A finger presses this key to work a cassette recorder: it moves 5.5 mm straight down, may latch at 5.1 mm, and must then still be felt above its ledge. It is carried by a steel stem whose centre is the datum in plan, with heights from the case's underside: the blade is 1 mm thick across and 4 mm deep front to rear, ends at 40 mm with corners rounded by 0.5 mm, and has a shoulder behind it at 33.2 mm. The key passes an opening 6.6 mm wide, reaching 4.2 mm forward and 4.7 mm back, in a ledge between 33.9 and 35.5 mm; it takes up to 16 N, is touched daily and must look like metal, and 400,000 are needed a year.

Chrome-plated ABS gives the metal look on a piece that a mould can make complete. The key runs from the stem's shoulder at 33.2 mm to 42 mm, so it stands 1.4 mm above the ledge when latched. Its foot measures 5.3 x 8.1 mm and clears the opening by 0.65 mm at the sides and 0.15 mm in front. Draft of 0.6 degrees narrows it upward. Parting line and gate lie at the foot, which stays hidden below the ledge.

The socket is 1.1 x 4.1 mm, with 0.05 mm a side for adhesive, and ends on the blade's tip under 2 mm of plastic. Even if the tip's 3 mm flat took all 16 N, the pressure would be 5.3 MPa. A pocket of 2.6 x 2 mm in the middle thickens the mould's core, which would otherwise be a blade 1.1 mm thin and 6.8 mm tall. The top edge is rounded by 0.3 mm for the finger.

CAD program (OpenSCAD, mm):

```openscad
// Key.

$fn = 96;

DRAFT = 0.6;
STEEL = 1;
KEY_SIZE = [5.2, 8];
KEY_Z = [33.2, 42];

foot = KEY_Z[0];
top = KEY_Z[1];
eps = 0.01;

// hull of one upright child in each corner of a rectangle with corner radius r
module corners(size, r) {
    hull()
        for (x = [-1, 1], y = [-1, 1])
            translate([x * (size[0] / 2 - r), y * (size[1] / 2 - r), 0])
                children();
}

// drafted block, its top edge rounded by the radius edge
module body(size, z, r, edge) {
    steps = $fn / 4;
    arc_z = z[1] - edge;
    arc_r = r - (arc_z - z[0]) * tan(DRAFT) - edge / cos(DRAFT);

    corners(size, r)
        rotate_extrude()
            polygon(concat(
                [[0, z[0]], [r, z[0]]],
                [for (i = [0 : steps])
                    let (a = DRAFT + (90 - DRAFT) * i / steps)
                    [arc_r + edge * cos(a), arc_z + edge * sin(a)]],
                [[0, z[1]]]
            ));
}

// drafted cutter, open at the bottom
module aperture(size, z, r) {
    corners(size, r)
        translate([0, 0, z[0] - eps])
            cylinder(
                h = z[1] - z[0] + eps,
                r1 = r + eps * tan(DRAFT),
                r2 = r - (z[1] - z[0]) * tan(DRAFT)
            );
}

difference() {
    body([for (side = KEY_SIZE) side + 0.1], KEY_Z, 0.6, 0.3);

    // socket of the stem
    translate([-(STEEL + 0.1) / 2, -4.1 / 2, foot - eps])
        cube([STEEL + 0.1, 4.1, top - 2 - foot + eps]);
    aperture([2.6, 2], [foot, top - 2], 0.3);
}
```
